Five diamond blades of 22.23 mm bore, clamped with their spacers to a 29.2 mm stack by a 5 mm flange, whose face has a recess 22.5 mm wide and 1.5 mm deep for the end of the blade seat, and a 7 mm high M14 nut, hang below a bevel gearbox and need a shaft to drive them. With the gear axes' crossing as datum, an 8 mm bore bearing sits from 8 to 15 mm up, a crown wheel of 12 mm bore, driven by a 4 x 4 x 16 mm key and held by a circlip, from -9.5 to -33 mm, a 15 mm bore bearing from -33 to -44 mm, and a 20 mm shaft seal from -46 to -53 mm. Screw heads reach -57.2 mm, a hood closes the space at -105 mm, and the shaft must be held with a 3 mm thick spanner for blade changes. It turns at 5,667 rpm with 5 N m peak torque and 150 N of drag, in wet grit; 300 a year.

The bores of bearings, gear, seal and blades set most diameters, so the work is in their order and surfaces.

A 34 mm collar from -57.5 to -61 mm clears the screw heads and gives the blades a face to be clamped against. Above it the diameters fall from 20 to 15, 12 and 8 mm, so seal, bearings and gear slide on from the top. Below it are a 22.2 mm blade seat and the M14 thread, ending at -103.5 mm, 1.5 mm short of the hood.

Two flats at 30 mm on the collar take the thin spanner. The blade seat runs 0.8 mm past the stack, into the clamping flange.

Drag on the overhung blades gives about 5 N m at the keyed 12 mm section, or roughly 40 MPa.

I turn it from 42CrMo4, which hardens well. The seal's land is hardened against grit, and the seats are ground, with the bearing seats 0.008 mm over size.

The part in CadQuery (millimetres):

```python
"""Spindle."""

import cadquery as cq

B608 = (8, 12.5, 22, 7)  # bore, inner ring, outside, width
B6202 = (15, 21.4, 35, 11)
BEARING_FIT = 0.008  # over size: k5 on the 15 mm seat, k6 on the 8 mm seat
BLADE_Z = -61
TOP_BEARING_Z = 8
MAIN_BEARING_Z = -44
SEAL_D = 20
COLLAR_Z = -57.5  # below the heads of the guard's screws
COLLAR_D = 34
COLLAR_FLATS = 30  # for a 3 mm flat spanner, to change blades
WHEEL_SEAT = 12
CIRCLIP_Z = -9.5
CIRCLIP_GROOVE = (11.5, 1.1)  # DIN 471
KEY_DEPTH = 2.5
KEY = (16, 4, -21)  # length, width, place
ARBOR_END = (-91, -103.5)  # end of the blades' seat, end of the M14 thread
ARBOR_RELIEF = (11.2, 4)


def half_section(*points):
    """The outline of a turned piece, as (radius, z)."""
    return cq.Workplane("XZ").polyline(points).close()


def sleeve(outside, bore, length):
    return cq.Workplane("XY").circle(outside / 2).circle(bore / 2).extrude(length)


shoulder, end = ARBOR_END
arbor, seat, top = 22.2 / 2, WHEEL_SEAT / 2, TOP_BEARING_Z + B608[3]  # for blades of 22.23 bore, with an M14 nut
step = MAIN_BEARING_Z + B6202[3]
main, tail = (B6202[0] + BEARING_FIT) / 2, (B608[0] + BEARING_FIT) / 2

spindle = half_section(
    (0, end), (5.7, end), (7, end + 1.3), (7, shoulder),
    (arbor - 0.5, shoulder), (arbor, shoulder + 0.5), (arbor, BLADE_Z),
    (COLLAR_D / 2, BLADE_Z), (COLLAR_D / 2, COLLAR_Z), (SEAL_D / 2, COLLAR_Z),
    (SEAL_D / 2, MAIN_BEARING_Z - 1), (SEAL_D / 2 - 0.4, MAIN_BEARING_Z),
    (main, MAIN_BEARING_Z), (main, step - 0.5), (main - 0.5, step),
    (seat, step), (seat, TOP_BEARING_Z - 0.5), (seat - 0.5, TOP_BEARING_Z),
    (tail, TOP_BEARING_Z), (tail, top - 0.5), (tail - 0.5, top), (0, top),
).revolve(360, (0, 0, 0), (0, 1, 0))

for (root, width), z in ((CIRCLIP_GROOVE, CIRCLIP_Z), (ARBOR_RELIEF, shoulder - ARBOR_RELIEF[1])):
    spindle = spindle.cut(sleeve(SEAL_D, root, width).translate((0, 0, z)))

# DIN 6885 keyway
keyway = (
    cq.Workplane(cq.Plane(origin=(0, seat, KEY[2]), xDir=(0, 0, 1), normal=(0, 1, 0)))
    .slot2D(KEY[0], KEY[1])
    .extrude(-KEY_DEPTH)
)
flats = (
    cq.Workplane("XY", origin=(0, 0, BLADE_Z))
    .rarray(COLLAR_FLATS + COLLAR_D, 1, 2, 1)
    .rect(COLLAR_D, COLLAR_D)
    .extrude(COLLAR_Z - BLADE_Z)
)

result = spindle.cut(keyway).cut(flats)
```
